- Two of these grip an underwater camera and join it to the bars on which it tilts.
- Datum: the camera's axis; x sideways along the tilt axis, which crosses it at right angles.
- Camera: plain titanium cylinder 114 across for at least 50 either side of the tilt axis; 4.5 kg. It must not be marked or drilled.
- Bar, one each side: 20 across, its end at x 69, with a 6 mm cross pin at x 82.
- One side also carries a small accessory bracket on two M4 screws at x 80, 30 apart, on a flat face 20 ahead of the tilt axis.
- Tilt torque 3.5 N m, 7 N m at peak, comes in through one bar's pin.
- Sea water to 1,500 m.
- Two a year.

With only two a year, I want both halves to be the same piece. Each half has plain M6 holes in one ear and threaded ones in the other, so a second half turned 180° about the camera's axis meets it correctly. Both carry the bracket's M4 threads, though only one uses them.

It is milled from 6061-T6, 40 wide, with a bore of radius 58 and a 9 mm band round it. Each half stops 1 mm short of the middle. The 2 mm gap lets four M6 screws pull the band onto the camera, which needs no hole.

A square boss, 40 × 40, reaches out to x 95. The bar enters 26 deep and stops 12 short of the camera. At 7 N m the cross pin carries 7,000 / 20 = 350 N at each side of the bar, little for a 6 mm steel pin. Radii of 9 run the boss and ears into the band.

The bore is 1 mm larger in radius than the camera. At radius 57 it would sit metal to metal on the titanium, and there the aluminium would corrode in sea water. Nitrile rubber 1 mm thick lines the whole bore and keeps the two metals apart.

CAD program (CadQuery, mm):

```python
"""Cradle half."""

import math
import cadquery as cq

PORT = 12.7
CAMERA_R = 57
LINER_T = 1  # nitrile rubber, between the aluminium and the titanium camera
CRADLE_T, CRADLE_X, CRADLE_EAR, CRADLE_SCREW_Y, CRADLE_PIN_X = 40, 95, 15, 82, 82
BAR_D = 20
BAR_X = 69
BRACKET_X, BRACKET_SCREW = 80, 15
PITCH = {3: 0.5, 4: 0.7, 5: 0.8, 6: 1, 8: 1.25, 10: 1.5, 12: 1.75, PORT: 1.27}
TAP_DRILL = {3: 2.5, 4: 3.3, 5: 4.2, 6: 5, 8: 6.8, 10: 8.5, 12: 10.2, PORT: 11.5}
CLEAR = {3: 3.4, 4: 4.5, 5: 5.5, 6: 6.6, 8: 9, 10: 11}
SIDES = (1, -1)  # the two signs of a mirrored pair of holes


def inside_corner(edge):
    """Whether an upright edge is a corner that an end mill leaves round."""
    center = edge.Center()
    return math.hypot(center.x, center.y) < CAMERA_R + 11


CRADLE_CLEAR = [(CRADLE_SCREW_Y, s * 10) for s in SIDES]
CRADLE_TAP = [(-CRADLE_SCREW_Y, s * 10) for s in SIDES]
BRACKET_HOLES = [(BRACKET_X, s * BRACKET_SCREW) for s in SIDES]

ears = cq.Workplane("XY").box(
    CRADLE_EAR, 2 * (CRADLE_SCREW_Y + 9), CRADLE_T, centered=(False, True, True)
)
arm = cq.Workplane("XY").box(CRADLE_X, CRADLE_T, CRADLE_T, centered=(False, True, True))
gap = cq.Workplane("XY").box(101, 200, 2 * CRADLE_T).translate((1 - 101 / 2, 0, 0))

half = (
    cq.Workplane("XY")
    .circle(CAMERA_R + 10)
    .extrude(CRADLE_T / 2, both=True)
    .union(ears)
    .union(arm)
    .cut(gap)
    .edges("|Z")
    .filter(inside_corner)
    .fillet(9)
)
half = half.cut(
    cq.Workplane("XY").circle(CAMERA_R + LINER_T).extrude(CRADLE_T, both=True)
)

half = half.cut(
    cq.Workplane("YZ", origin=(CRADLE_X, 0, 0)).circle(BAR_D / 2).extrude(BAR_X - CRADLE_X)
)
half = half.cut(
    cq.Workplane("XZ", origin=(CRADLE_PIN_X, 0, 0)).circle(6 / 2).extrude(CRADLE_T / 2, both=True)
)  # for the spring pin

half = half.cut(
    cq.Workplane("YZ").pushPoints(CRADLE_CLEAR).circle(CLEAR[6] / 2).extrude(CRADLE_EAR)
)
half = half.cut(
    cq.Workplane("YZ").pushPoints(CRADLE_TAP).circle(6 / 2).extrude(CRADLE_EAR)
)

bracket_face = cq.Workplane("XY", origin=(0, 0, CRADLE_T / 2)).pushPoints(BRACKET_HOLES)
half = half.cut(bracket_face.circle(4 / 2).extrude(-12))
half = half.cut(
    cq.Workplane("XY", origin=(0, 0, CRADLE_T / 2))
    .pushPoints(BRACKET_HOLES)
    .circle(TAP_DRILL[4] / 2)
    .extrude(-(12 + 2 * PITCH[4]))
)

result = half
```
